A fan holds this toy on a wall by keeping up to 700 Pa of suction under its flat belly. Along each side a flexible seal must close the gap to the wall while the toy drives.

- Gap from belly to wall: 1.8 mm, set by the wheels.
- Sealing line: straight, 66 mm long. At both ends it meets the seals of front and rear at a right angle, and all four together close the frame.
- Fixing area: flat plastic, from the line 2.95 mm inward, where the wheel openings begin.
- Outside the line the belly curves up, and the seal may spread there.
- Must slide over glass and paint without marking them or dragging hard, and follow small unevenness.
- Stuck on last, by hand, in a jig.
- 400,000 a year.

Sliding without marks, at little cost, points to a strip of fabric, 0.3 mm thick, die-cut and creased hot. Some air leaks past it, which the fan can make up.

The hem is 2.8 mm wide and stays just short of the wheel openings. From the crease, with a 0.5 mm inside radius, a lip of about 2.9 mm leans outward and reaches the wall at 30°. Leaning this way, it has room air on its back and suction below, so the pressure pushes it down: at most 700 Pa × 2.9 × 66 mm ≈ 0.13 N, so the drag is small.

The lip is shown as it sits. It is creased 15° further, so that it would reach about 0.7 mm past the wall and stays pressed on over small dips.

Seen from below, both ends are cut at 45°. Hem and lip then meet those of the neighbouring strips in a mitre, without a double layer that would hold the corner open. In the flat blank the hem is cut at 45° too, but the lip at 41° from square: leaning at 30°, its 2.87 mm reach only 2.48 mm outward, and a 45° cut would leave its tip 0.4 mm too long, overlapping the next strip.

The model, in CadQuery:

```python
"""Side skirt, drawn upside down: the belly is at z = 0, the wall at z = 1.8. The origin is the middle of the sealing line, x runs along it and +y points outward."""

from math import cos, radians, sin
import cadquery as cq

BELLY_Z = 1.8
SKIRT_T, SKIRT_HEM, SKIRT_BEND = 0.3, 2.8, 0.5
SKIRT_ANGLE = 30
SKIRT_FROM = -20.5
SKIRT_TO = 45.5
SKIRT_LIP = (BELLY_Z - SKIRT_T - SKIRT_BEND * (1 - cos(radians(SKIRT_ANGLE)))) / sin(radians(SKIRT_ANGLE))


def crease_point(radius, turn, on=0):
    """A point on the crease of a skirt, or so far on along its lip."""
    return (radius * sin(turn) + on * cos(turn), SKIRT_BEND + SKIRT_T - radius * cos(turn) + on * sin(turn))


length = SKIRT_TO - SKIRT_FROM

turn, inner, outer = radians(SKIRT_ANGLE), SKIRT_BEND, SKIRT_BEND + SKIRT_T
strip = (
    cq.Workplane("YZ")
    .moveTo(-SKIRT_HEM, 0)
    .lineTo(*crease_point(outer, 0))
    .threePointArc(crease_point(outer, 0.5 * turn), crease_point(outer, turn))
    .lineTo(*crease_point(outer, turn, SKIRT_LIP))
    .lineTo(*crease_point(inner, turn, SKIRT_LIP))
    .lineTo(*crease_point(inner, turn))
    .threePointArc(crease_point(inner, 0.5 * turn), crease_point(inner, 0))
    .lineTo(-SKIRT_HEM, SKIRT_T)
    .close()
    .extrude(length, both=True)
)

# The ends are mitred at 45 degrees, longest on the outside
mitre = (
    cq.Workplane("XY")
    .polyline([(0, -length / 2), (length, length / 2), (-length, length / 2)])
    .close()
    .extrude(2 * BELLY_Z, both=True)
)

result = strip.intersect(mitre)
```
